Two flat vacuum flange faces, 75 mm across, are clamped to a metal stop 3.9 mm apart, and this seal must close the gap between them with a helium leak below 1e-8 mbar l/s. It sits round a metal carrier 56 mm across and 3.9 mm thick, centred between the faces, whose edge has a concave groove of 2.65 mm radius and 54.7 mm root diameter; it must stay there when the joint is opened, yet come off by hand, and remain within the flange edge when squeezed. Vacuum acts inside and room air outside, the gases are air, nitrogen and argon, service runs from -20 to 150 °C, and the yearly need is 3,000.

The gap and the groove decide the section. A standard 5.33 mm cord thins to 5.30 mm when fitted, matches the 2.65 mm groove radius and is squeezed 26% at the metal stop.

I make the inside diameter 54.1 mm, 0.6 mm under the groove root. That gives 1.1% stretch, enough to hold the ring on the carrier when the flanges part. Passing over the 56 mm edge takes only 3.5%, which is easy by hand. Fitted, it measures 65.3 mm outside, which leaves room to bulge within the 75 mm flanges.

The material is FKM at 75 Shore A, which serves the whole temperature range. The ring is compression moulded between two plates that part at its equator. The flash line then runs round the inner and outer edges, away from the two crowns that seal on the flanges.

CAD program (build123d, mm):

```python
"""O-ring."""

from build123d import *

GROOVE_D = 54.7  # root of the O-ring's seat
CORD_D = 5.33  # AS568 300-series cord; the flanges squeeze it 26%
O_RING_GRIP = 0.3  # interference a side, which keeps it tight in the groove
O_RING_ID = GROOVE_D - 2 * O_RING_GRIP

with BuildPart() as o_ring:
    Torus((O_RING_ID + CORD_D) / 2, CORD_D / 2)

result = o_ring.part
```
